Design the cover that closes the lower end of a model steam engine's cylinder and seals the piston rod. Heights are from the cylinder's end face, which has a 0.25 mm gasket. The cylinder's mouth is 16.5 mm in diameter and 4.5 mm deep, and steam enters it through a 3 mm hole centred 2.75 mm up. The piston comes down to 5.75 mm above the face, and the crosshead rises to 6.25 mm below it. The rod is 2.96 mm thick and takes a 3 x 1 mm O-ring, held by a gland with an M6 x 0.5 thread 5 mm long, a 4.6 mm nose ending 6.8 mm from its seat, and a head 1.5 mm high. Underneath, a crosshead guide with a 12 mm bore must line up with the rod. Eight M2 screws on a 25 mm circle pass through. Steam is at 2.4 bar and 138 °C; 50 covers a year.

Only 12 mm lie between the crosshead and the piston, and the gland needs most of that. I therefore sink the stuffing box into a 13 mm nose that stands 5.2 mm above the flange, inside the cylinder. The nose also fills dead space, and stops 0.8 mm short of the piston. Steam flows round it through a gap of 1.75 mm.

The flange is 31.5 mm in diameter and 2.5 mm thick. Its 16.46 mm register is 1.5 mm high and ends level with the lower edge of the steam hole. Underneath, an 11.96 mm spigot centres the guide.

The O-ring sits in a plain 4.7 mm seat behind the thread, where it is squeezed by about 0.13 mm. A cone leads it in past the thread. One millimetre of metal closes the seat, with a 3.1 mm hole for the rod.

The part is turned from brass bar. Guide spigot and stuffing box are cut in one chucking, since they must share the rod's axis.

The model, in FreeCAD:

```python
"""Lower cover. z = 0 is the flange's underside; the cylinder's end face is at z = 2.75, above the gasket."""

import FreeCAD as App
import Part
from FreeCAD import Vector
from math import cos, radians, sin, tan

PLAY = 0.04
END_PLAY = 0.1
DRILL_GAP = 0.2
M2 = 2
M2_CLEAR = M2 + DRILL_GAP
FINE = 0.5  # pitch of the gland's thread
EDGE = 0.3
GUIDE_BORE = 12
CYLINDER_D = 31.5
BOLT_R = 12.5
BOLTS = 8
LOWER_T = 2.5
REGISTER_L = 1.5
NOSE_D = 13
NOSE_L = 5.2
MOUTH_D = 16.5
BOLT_ANGLES = [(k + 0.5) * 360 / BOLTS for k in range(BOLTS)]
COVER_BOLTS = [(BOLT_R * cos(radians(a)), BOLT_R * sin(radians(a))) for a in BOLT_ANGLES]
ROD_D = 3
TAP_OVER = 0.75
GLAND_THREAD = 5
GLAND_NOSE = 1.8
GLAND_ROOM = 1.4
ROD_GLAND_D = 6
ROD_SEAL_D = 4.7
GLAND_L, BOX_DRILLED = GLAND_THREAD + GLAND_NOSE, GLAND_THREAD + 2 * TAP_OVER


def stuffing_box(d, seat):
    """The O-ring passes clear of the thread, and a cone leads it into its seat."""
    core = d - FINE
    cone_end = BOX_DRILLED + (core - seat) / 2 * tan(radians(31))
    profile = [
        (0, 0),
        (d / 2, 0),
        (d / 2, GLAND_THREAD + TAP_OVER),
        (core / 2, GLAND_THREAD + TAP_OVER),
        (core / 2, BOX_DRILLED),
        (seat / 2, cone_end),
        (seat / 2, GLAND_L + GLAND_ROOM),
        (0, GLAND_L + GLAND_ROOM),
        (0, 0),
    ]
    face = Part.Face(Part.makePolygon([Vector(x, 0, z) for x, z in profile]))
    return face.revolve(Vector(0, 0, 0), Vector(0, 0, 1), 360)


flange = Part.makeCylinder(CYLINDER_D / 2, LOWER_T)
rims = [e for e in flange.Edges if isinstance(e.Curve, Part.Circle)]
flange = flange.makeChamfer(EDGE, rims)

register = Part.makeCylinder((GUIDE_BORE - PLAY) / 2, REGISTER_L, Vector(0, 0, -REGISTER_L))
mouth = Part.makeCylinder((MOUTH_D - PLAY) / 2, REGISTER_L, Vector(0, 0, LOWER_T))
nose = Part.makeCylinder(NOSE_D / 2, NOSE_L - REGISTER_L, Vector(0, 0, LOWER_T + REGISTER_L))
cover = flange.multiFuse([register, mouth, nose])

holes = [Part.makeCylinder(M2_CLEAR / 2, LOWER_T + 2, Vector(x, y, -1)) for x, y in COVER_BOLTS]
gland = stuffing_box(ROD_GLAND_D, ROD_SEAL_D).translated(Vector(0, 0, -REGISTER_L))
rod = Part.makeCylinder((ROD_D + END_PLAY) / 2, LOWER_T + NOSE_L + 1)
for tool in holes + [gland, rod]:
    cover = cover.cut(tool)

result = cover.removeSplitter()
Part.show(result)
```
